At the top of a robot's hollow camera mast, one part ties the spine, the front window and the cap together. Measure forward from the spine's front face, sideways from its middle, and down from its top.

- The spine's face is 80 mm wide, with a 6 mm wall that may be drilled. Cable channels flank it, from 20 mm behind the face and out to 62 mm. Behind the face, spine and channels are cut off at a slope, down to 84 mm below the top at the back.
- The window's backing sheet, 172 mm wide, lies 131.6 mm forward. Two M4 screws enter from the front, 78 mm to each side and 17 mm down.
- The cap rests level with the spine's top. Four M4 screws come down at 33 and 83 mm forward, 32 mm to each side.
- Four thin camera cables pass up, 35 mm forward and 70 mm to the left, seen from the window.
- Air rising in the mast should leave by vents below, in the covers' back wall behind the spine, not fill the cap.
- The covers' inner faces are 117 mm to each side.
- A 56 N push acts 86 mm above the part.

Three neighbours meet here on three planes, which suits one bent sheet: a level plate with a flange turned down at each end. I use 3.04 mm aluminium 5052, laser-cut.

The rear flange takes two M4 screws into the spine, 20 mm to each side. The front flange would hide them, so it has two 8 mm holes in line for the driver. Threads in 3 mm sheet would be short, and nobody can reach a nut inside the closed mast. The two window screws and four cap screws therefore go into pressed-in M4 clinch nuts.

The push gives 4.8 N m. Across the 50 mm between cap screws that is about 48 N per screw.

The plate reaches 113 mm to each side, 4 mm short of the covers, to turn the air out through the vents. It is notched for the spine and its cable channels, but these are cut away at this height. Left bare, the notch would therefore open about 48 cm² into the cap, and the air could fill it. So a cover closes it: a 1 mm aluminium sheet, 150 x 60 mm, bonded on top of the plate from 16 mm in front of the spine's face to 44 mm behind it. This leaves a gap of at most 5 mm to the covers' back wall. The sheet goes on once the plate is screwed to the spine, so that the adhesive takes up any small step between the two. A 16 mm hole with a grommet passes the camera cables.

The part in build123d (millimetres):

```python
"""Top rib. x runs forward, with the spine's face at x = 164; y runs sideways from the spine's middle; z runs up from the plate's underside, 3.04 below the spine's top."""

import math
from build123d import *

ALU = 3.04
MASK_T = 1.21
WALL = 3
CLEAR = {2: 2.4, 2.5: 2.9, 3: 3.4, 4: 4.5, 5: 5.5, 6: 6.6, 8: 9}
SLEEVE = (5.5, 4.2, 3.2)
CLINCH = {4: (5.4, 7.9, 2), 8: (10.5, 12.7, 5.5)}  # shank, body, height
MAST_HOLE = 16
MAST_X = (112, 303)
MAST_Y = 45
WINDOW_HALF = 87
SPINE_X = 164
SPINE_HALF = 40
RIB_HALF = 113
RIB_LIP = 26
RIB_SCREW = (20, 17)
RIB_HOLE = (199, -70)
WINDOW_X = MAST_X[1] - 2 * WALL
WINDOW_SCREW_Y = 78
RIB_END = WINDOW_X + WALL - SLEEVE[2] - MASK_T
RIB_NOTCH, RIB_ACCESS = (148, 65), 8
COVER_X, COVER_HALF, COVER_T = (SPINE_X - 44, SPINE_X + 16), 75, 1  # the sheet over the notch
CAP_SCREWS = [(x, MAST_Y + y) for x in (197, 247) for y in (-32, 32)]


def sin(a):
    return math.sin(math.radians(a))


def tan(a):
    return math.tan(math.radians(a))


def grid(w, h, at=(0, 0)):
    """The corners of a w x h pattern; two points if one size is nought."""
    return [(at[0] + x, at[1] + y) for x in sorted({-w / 2, w / 2}) for y in sorted({-h / 2, h / 2})]


def rod(d, z0, z1, at=(0, 0)):
    return Solid.make_cylinder(d / 2, z1 - z0, Plane(origin=(*at, z0)))


def drill(plane, points, d, depth):
    """Holes into the open part, from the plane inward."""
    add([plane.location * rod(d, -depth, 0, p) for p in points], mode=Mode.SUBTRACT)


def outline(points):
    """A face from corners (x, y) or (x, y, radius)."""
    edges, ends = [], []
    for a, b, c in zip(points[-1:] + points[:-1], points, points[1:] + points[:1]):
        r, a, b, c = b[2] if len(b) > 2 else 0, Vector(*a[:2]), Vector(*b[:2]), Vector(*c[:2])
        u, v = (a - b).normalized(), (c - b).normalized()
        half = u.get_angle(v) / 2
        ends.append((b + u * r / tan(half), b + v * r / tan(half)))
        edges.append([Edge.make_three_point_arc(ends[-1][0], b + (u + v).normalized() * (r / sin(half) - r), ends[-1][1])] if r else [])
    for k, (here, there) in enumerate(zip(ends, ends[1:] + ends[:1])):
        if (here[1] - there[0]).length > 1e-6:
            edges[k].append(Edge.make_line(here[1], there[0]))
    face = Face(Wire([e for some in edges for e in some]))
    return face if face.normal_at().Z > 0 else -face


def strip(points, t, r):
    """The section of a bent sheet: points run along one face, and the metal lies to their left."""
    ways = [(Vector(*b) - Vector(*a)).normalized() for a, b in zip(points, points[1:])]
    near, far = [], []
    for p, u, v in zip(points, ways[:1] + ways, ways + ways[-1:]):
        turn, m = u.cross(v).Z, u + v
        q = Vector(*p) + Vector(-m.Y, m.X) * t / (1 + u.dot(v))
        radii = (0, 0) if abs(turn) < 1e-9 else (r + t, r) if turn > 0 else (r, r + t)
        near.append((*p, radii[0]))
        far.append((q.X, q.Y, radii[1]))
    return outline(near + far[::-1])


def flange(at, turn, width, height, t, down=False, r=None, flare=0):
    """A flange on a sheet that lies from z = 0 to t. at: the middle of its outer face; turn: the way it looks; flare: how far it leans out."""
    r = r or t
    way = [(-t - r, t), (0, t), (0, t - height)] if down else [(height * tan(flare), height), (0, 0), (-t - r, 0)]
    section = Plane.XZ.offset(-width / 2) * strip(way[::-1], t, r)
    return Pos(*at) * Rot(0, 0, turn) * Solid.extrude(section, (0, -width, 0))


def rib_blank():
    """A notched plate across the mast, with a flange turned down at each end. A driver reaches its rear screws through two holes in its front flange."""
    a, b, back, (x, y) = SPINE_X + 2 * ALU, RIB_END - 2 * ALU, MAST_X[0] + 10, RIB_NOTCH
    side = [(b, WINDOW_HALF + 2, 2), (b - 20, RIB_HALF, 6), (back, RIB_HALF, 40), (back, y, 3), (x, y, 3), (x, SPINE_HALF + 5, 3), (a, SPINE_HALF + 5, 1.5)]
    with BuildPart() as rib:
        extrude(outline(side + [(x, -y, r) for x, y, r in side[::-1]]), ALU)
        add([flange((SPINE_X, 0, 0), 180, 2 * SPINE_HALF, RIB_LIP, ALU, True), flange((RIB_END, 0, 0), 0, 2 * WINDOW_HALF - 2, RIB_LIP, ALU, True)])
        drill(Plane.YZ.offset(SPINE_X + ALU), grid(2 * RIB_SCREW[0], 0, (0, ALU - RIB_SCREW[1])), CLEAR[4], ALU)
        drill(Plane.YZ.offset(RIB_END), grid(2 * RIB_SCREW[0], 0, (0, ALU - RIB_SCREW[1])), RIB_ACCESS, ALU)
        drill(Plane.YZ.offset(RIB_END), grid(2 * WINDOW_SCREW_Y, 0, (0, ALU - RIB_SCREW[1])), CLINCH[4][0], ALU)
    return rib.part


with BuildPart() as rib:
    add(rib_blank())
    drill(Plane.XY.offset(ALU), [(x, y - MAST_Y) for x, y in CAP_SCREWS], CLINCH[4][0], ALU)
    drill(Plane.XY.offset(ALU), [RIB_HOLE], MAST_HOLE, ALU)
    # a separate flat sheet, bonded on top: it keeps the mast's air out of the cap
    back, front = COVER_X
    extrude(Pos(0, 0, ALU) * outline([(back, -COVER_HALF, 3), (front, -COVER_HALF, 3), (front, COVER_HALF, 3), (back, COVER_HALF, 3)]), COVER_T)

result = rib.part
```
